An infrared lamp points forward under a robot's circuit board, and a detector above the board must see only the light that an opponent reflects, so the lamp needs a cover that stops light leaving sideways. The lamp is 5 mm in diameter and reaches 7.6 mm beyond its 5.8 mm flange, on which the cover seats; bare soldered leads end 5 mm above the lamp's axis and must not be shorted if the lamp gets bent. The robot works indoors and takes knocks, and with two lamps in each, 1,000 covers are needed a year.

Light must leave only at the front, so the cover is an opaque tube as long as the lamp: 7.6 mm from flange to tip. Aluminium blocks infrared fully, which many dark plastics do not.

The 5.3 mm bore leaves 0.15 mm around the lamp for glue. The outside is 7.6 mm, which gives a 1.15 mm wall and a seat wider than the flange. It also keeps 1.2 mm from the leads above. If the lamp is bent up against them, the clear anodised skin can't be relied on to insulate: it is only about 0.01 mm thick, and the sharp lead ends scratch through it. The cover as drawn can therefore short the leads. It needs a heat-shrink sleeve over its full 7.6 mm length, with a 0.3 mm wall once shrunk, put on before the cover is glued to the lamp; this still leaves 0.9 mm to the leads.

The shape is round throughout, so it is turned from bar in one chucking and parted off. A 60° cone opens the mouth to 6.6 mm, and the front outer edge has a 0.3 mm chamfer.

The part in CadQuery (millimetres):

```python
"""Emitter shield. Keeps the emitter's light off its detector. It stands on the lamp's flange at z = 0."""

import math
import cadquery as cq

SHIELD_D, SHIELD_L, SHIELD_BORE, SHIELD_MOUTH, SHIELD_CONE, SHIELD_EDGE = 7.6, 7.6, 5.3, 6.6, 60, 0.3

cone = (SHIELD_MOUTH - SHIELD_BORE) / 2 / math.tan(math.radians(SHIELD_CONE / 2))
shield = (
    cq.Workplane("XZ")
    .polyline([
        (SHIELD_BORE / 2, 0), (SHIELD_D / 2, 0), (SHIELD_D / 2, SHIELD_L - SHIELD_EDGE), (SHIELD_D / 2 - SHIELD_EDGE, SHIELD_L),
        (SHIELD_MOUTH / 2, SHIELD_L), (SHIELD_BORE / 2, SHIELD_L - cone),
    ])
    .close()
    .revolve(360, (0, 0, 0), (0, 1, 0))
)

result = shield
```
